Please close the left palm on its gripping side. Eight micro servos lie behind the opening, and nothing else keeps them from working out of their pockets.

From the wrist's pitch axis, with z negative toward the fingers and x negative toward the gripped object:
- Palm rim at x -16. It is 82 mm wide near the wrist and 86 mm at the fingers, where it ends at z -92. Pilot holes for 2.2 mm screws at (y, z) = (-38, -27), (-21, -86), (21, -86), (22, -25).
- Servo faces at x -9.5. Output axes at y -30, -9, 12, 33 on z -56.5, and y -33, -12, 9, 30 on z -81. Each case runs 17 mm from its axis toward the wrist. The spools are 13.2 mm across.
- Lines run lengthwise 4 mm or more beside each axis, and cross the palm between z -39 and -45.5.
- The wrist servo's plug, 10 x 4 mm, goes in at y 0, z -23.

It bears a 0.3 kg object and the fingers' grip, some 25 N. 20 a year, indoors.

A flat plate with posts does both jobs. It is printed in PETG with the plate down and the posts up, so no supports are needed.

The plate is 1.6 mm thick and follows the palm's outline from z -22 to the finger end. Four small screws near its edges hold it.

Eight posts, each 4 x 3 mm and 6.5 mm high, reach from the plate to the servos' faces and keep them in their pockets. Each stands 7 to 10 mm from its servo's axis, on the side of the wrist. That is just outside the spool's 6.6 mm radius. At 4 mm wide, a post also leaves the lengthwise lines free, and the upper row begins at z -46.5, below the lines that cross.

A round cut of 11.5 mm at the upper edge lets the wrist servo's plug in with the cover on.

The part in OpenSCAD (millimetres):

```openscad
// Left palm cover.

$fn = 96;
eps = 0.01;

LEAD_HOLE = 11.5;  // passes a bus plug of 10 x 4
SCREW_GRIP = 1.6;
SCREW_CLEAR = 2.6;
SERVO_SOCKET = -23;
FINGERS = [-31.5, -10.5, 10.5, 31.5];  // index, middle, ring, little
PALM_HALF = 43;
PALM_FRONT = -16;
PALM_END = -92;
PALM_TOP = -22;
PALM_TAPER = 2;  // the +y side leans in by this much at the top
PALM_DECK = -9.5;
PALM_ROWS = [-56.5, -81];
PALM_STAGGER = 1.5;
PALM_SCREWS = [[-38, -27], [-21, -86], [21, -86], [22, -25]];
TOP_RADIUS = 8;
END_RADIUS = 3;

// Extrudes a (y, z) outline along x.
module pad(start, end) {
    translate([start, 0, 0])
        rotate([90, 0, 90])
            linear_extrude(end - start)
                children();
}

// The y of a circle of radius r, centred at height z, that touches the leaning side.
function beside_taper(z, r) =
    let (slope = PALM_TAPER / (PALM_TOP - PALM_END))
    PALM_HALF - slope * (z - PALM_END) - r * norm([1, slope]);

module corners(z, r) {
    translate([beside_taper(z, r), z]) circle(r);
    translate([-PALM_HALF + r, z]) circle(r);
}

module plate() {
    difference() {
        hull() {
            corners(PALM_TOP - TOP_RADIUS, TOP_RADIUS);
            corners(PALM_END + END_RADIUS, END_RADIUS);
        }
        translate([0, SERVO_SOCKET]) circle(d = LEAD_HOLE);
        for (spot = PALM_SCREWS)
            translate(spot) circle(d = SCREW_CLEAR);
    }
}

// hold the servos down
module ribs() {
    for (y = FINGERS, row = [0, 1])
        translate([y + (row == 0 ? 1 : -1) * PALM_STAGGER - 2, PALM_ROWS[row] + 7])
            square([4, 3]);
}

union() {
    pad(PALM_FRONT - SCREW_GRIP, PALM_FRONT) plate();
    pad(PALM_FRONT - eps, PALM_DECK) ribs();
}
```
